Keeps a 15 kg wire spool on its hub, and comes off by hand at each change of wire.

- The plastic hub ends in an M48 x 2 male thread. From the face that the spool rests on, full thread runs from 98 to 112.5, and a chamfer ends it at 114.
- Spools are 100 to 103 wide with a 50.5 bore and a flat side. A pin makes spool and hub turn together.
- The spool's axis is always level, so the force along it is small, but it must not work loose while the spool turns slowly.
- Gloved hands, no tools.
- The thread must survive frequent changes.
- Two per machine, 24 a year.

A plain ring is enough: turned from aluminium bar, 70 outside, 10 thick, with the M48 x 2 thread through it.

The outside has to do two things. It must overlap the spool's 50.5 bore, and at 70 it does so by nearly 10 all round. It must also give a gloved hand a grip, so the rim is knurled between 1 mm chamfers.

The thickness follows from the hub. On a 103 spool the ring lies from 103 to 113, inside the thread's end at 114. On a 100 spool it starts at 100, still past the run-out at 98. Both ways all the ring's full turns of thread lie on the hub's full thread. Hub, spool and ring turn together, so nothing rubs it loose.

With a plastic hub, a metal nut makes a pair that doesn't seize. Aluminium keeps it light, and anodising hardens the thread and the knurl.

With a plain bore, the thread would start with a thin, sharp edge that catches on the plastic thread and cuts it a little at each change. So both mouths have a 45° chamfer out to 48.5. Each takes 1.3 of the thread's length, which leaves 3.7 full turns on either width of spool, plenty for so small a force.

The part in CadQuery (millimetres):

```python
"""Spool nut. A knurled ring that clamps the spool on its hub and drive pin, and turns with them.
Knurl and thread are left out: the rim is drawn smooth, and the bore at the thread's 48."""

import cadquery as cq

HUB_THREAD = (48, 2)
SPOOL_NUT_D, SPOOL_NUT_T = 70, 10  # the retainer that IEC 60974-5 asks for


part = (
    cq.Workplane("XY")
    .circle(SPOOL_NUT_D / 2)
    .circle(HUB_THREAD[0] / 2)
    .extrude(SPOOL_NUT_T)
    .edges(cq.selectors.RadiusNthSelector(-1))
    .chamfer(1)
    # 0.25 opens each mouth of the bore to 48.5; in the cut thread, this 45 degree chamfer runs 1.3 deep
    .edges(cq.selectors.RadiusNthSelector(0))
    .chamfer(0.25)
)

result = part
```
